Design the support for the right side of a quadcopter's camera. Its left side has a support of its own. Measure from the axis of the post described below, at the lower deck's top face.

- The post is 4.8 mm across, 5.0 over its knurl, and stands 25 mm high between two decks. It is free over its whole length before the upper deck goes on.
- The camera's flat side lies 1.9 mm inboard of the post's axis. Its M2 thread, 3.2 mm deep, is 9.5 mm aft and 14.6 mm up.
- The pilot sets the tilt by hand, from 0 to 40 degrees, and it must then stay put.
- A propeller's tip circle, 76.2 mm across, is centred 42.9 mm outboard and 7.6 mm aft.
- The camera weighs 5 g and sees 107 m/s² in flight, and far more in a crash, which the support should soften.
- 500 a year.

A rigid bracket would pass every crash to the camera, so this is moulded in TPU and stretched on the post, where it needs no screw.

Two rings, 4 mm high, sit at the ends of a 23 mm height, so the cheek can't rock. Their 4.7 mm bore stretches 6% over the knurl. They are 6.8 mm across, which leaves 2 mm to the propeller. Between them the web is cut clear of the post.

The web is a C, 3.4 mm thick, with its inner face on the camera's side. It reaches aft to the pivot and leaves the middle open. One M2 x 4 screw serves as pivot and clamp. Its head lies in a pocket 2 mm deep, out of the propeller's way, on 1.4 mm of TPU; 2.6 mm of thread engages.

The camera, held on both sides, keeps the cheek from turning on its post. The TPU relaxes under the screw, which may need retightening.

The part in CadQuery (millimetres):

```python
"""Right cheek."""

import cadquery as cq

M2_HEAD_D, M2_HEAD_H = 3.8, 2  # ISO 4762
POST_D = 4.8
FRONT_POST = (11.4, 48.5)
M2_HOLE = 2.2
MOUTH = 0.4
HEAD_POCKET = M2_HEAD_D + 0.4
SLEEVE_BORE = POST_D - 0.1  # stretches 6% over the knurl's crests of 5; a cheek pushes on with about 25 N
CHEEK_H, CHEEK_T, CHEEK_RING_D, CHEEK_RING_H = 23, 3.4, 6.8, 4
CHEEK_BACK, CHEEK_WAIST, CHEEK_OPENING = 13.5, 13, 6.7
CAMERA_W = 19
PIVOT_Y = 39
PIVOT_H = 14.6


def mouth(bore):
    """The lead-in of a bore that starts at z = 0 and runs along +z."""
    return cq.Workplane(obj=cq.Solid.makeCone(bore / 2 + MOUTH, bore / 2, MOUTH))


inner, top_r = CAMERA_W / 2 - FRONT_POST[0], CHEEK_H - CHEEK_WAIST

plate = (
    cq.Workplane("YZ", origin=(inner, 0, 0))
    .moveTo(0, 0)
    .lineTo(0, CHEEK_H)
    .lineTo(top_r - CHEEK_BACK, CHEEK_H)
    .tangentArcPoint((-CHEEK_BACK, CHEEK_WAIST), relative=False)
    .tangentArcPoint((CHEEK_WAIST - CHEEK_BACK, 0), relative=False)
    .close()
    .extrude(CHEEK_T)
)
opening = (
    cq.Workplane("YZ", origin=(inner, 0, 0))
    .moveTo(1, CHEEK_H - CHEEK_RING_H)
    .lineTo(0, CHEEK_H - CHEEK_RING_H)
    .tangentArcPoint((-CHEEK_OPENING, CHEEK_H - CHEEK_RING_H - CHEEK_OPENING), relative=False)
    .tangentArcPoint((0, CHEEK_RING_H), relative=False)
    .lineTo(1, CHEEK_RING_H)
    .close()
    .extrude(CHEEK_T)
)
post_gap = cq.Workplane("XY", origin=(0, 0, CHEEK_RING_H)).box(
    CHEEK_RING_D, POST_D + 0.6, CHEEK_H - 2 * CHEEK_RING_H, centered=(True, True, False)
)
ring = cq.Workplane("XY").circle(CHEEK_RING_D / 2).extrude(CHEEK_RING_H)
bore = cq.Workplane("XY").circle(SLEEVE_BORE / 2).extrude(CHEEK_H)

result = (
    plate.cut(opening)
    .cut(post_gap)
    .union(ring)
    .union(ring.translate((0, 0, CHEEK_H - CHEEK_RING_H)))
    .cut(bore)
    .cut(mouth(SLEEVE_BORE))
    .copyWorkplane(cq.Workplane("YZ", origin=(inner + CHEEK_T, 0, 0)))
    .pushPoints([(PIVOT_Y - FRONT_POST[1], PIVOT_H)])
    .cboreHole(M2_HOLE, HEAD_POCKET, M2_HEAD_H)
)
```
